Soil drops onto a belt between two upright side plates and is carried up a boom. Just behind the loading place it still bounces and rolls toward the sides. A guard on the left plate must turn it back to the middle.

Lengths run up the boom from the bucket wheels' axis, heights from the belt pulleys' plane, widths from the belt's middle.
- Side plate: inner face at 30 mm, 4 mm thick, with 4 mm holes at lengths 144 and 164, height 42.
- Loading ends at length 62.
- Cleats: tops at height 31.5, 44 mm wide overall.
- Felt strips on the belt's edges: from 24 to 30 mm, up to height 32.
- An M4 screw ends at the plate's inner face, at length 119, height 45.5, and may stand out 2 mm.
- Abrasive dust, no other load. Yearly need: 2.

The guard only has to fill the corner above the belt's edge and survive sand, so I make it a solid PA12 bar, laser-sintered.

It runs from 80 to 186 mm, starting just behind the loading place. Its inner face stands 19 mm from the middle, which narrows the way from 60 to 49 mm with this guard alone and covers the ends of the cleats by 3 mm. The underside is at height 34, so the cleats pass 2.5 mm below it and the felt strip stays free. The top is at 50 mm, and its inner edge is bevelled.

Two 2.8 mm pilot holes take 3.5 mm tapping screws through the side plate, and the 11 mm thickness gives them enough to bite. A 5.5 mm pocket, 3 mm deep, makes room for the M4 screw's tip, which would otherwise push the guard off the plate.

CAD program (FreeCAD, mm):

```python
"""Left spill guard."""

import math
import FreeCAD as App
import Part
from FreeCAD import Vector


def polar(r, angle, about=(0, 0)):
    return (about[0] + r * math.cos(math.radians(angle)), about[1] + r * math.sin(math.radians(angle)))


CLEAR = {3: 3.4, 4: 4.5, 5: 5.5, 6: 6.6, 8: 9}  # ISO 273 medium
TAPPING = {2.9: (5.5, 2.4, 2.3), 3.5: (6.6, 2.9, 2.8)}  # head diameter, head height, pilot hole
CHEEK_IN = 30
GUARD_U, GUARD_SECTION, GUARD_SCREWS = (80, 186), [(34, 30), (50, 30), (50, 21), (46, 19), (34, 19)], [(144, 42), (164, 42)]
HOOD_SCREWS = [polar(127, a) for a in (-15, 3, 21)]


def holes(part, d, z0, z1, at):
    return part.cut([Part.makeCylinder(d / 2, z1 - z0, Vector(x, y, z0)) for x, y in at])


def make_spill_guard():
    u0, u1 = GUARD_U
    points = [Vector(u0, y, z) for y, z in GUARD_SECTION]
    section = Part.Face(Part.makePolygon(points + points[:1]))
    guard = section.extrude(Vector(u1 - u0, 0, 0))
    guard = holes(guard, TAPPING[3.5][2], 0, CHEEK_IN, GUARD_SCREWS)
    guard = holes(guard, CLEAR[5], CHEEK_IN - 3, CHEEK_IN, HOOD_SCREWS[2:])  # room for a screw's tip
    return guard


result = make_spill_guard()
Part.show(result)
```
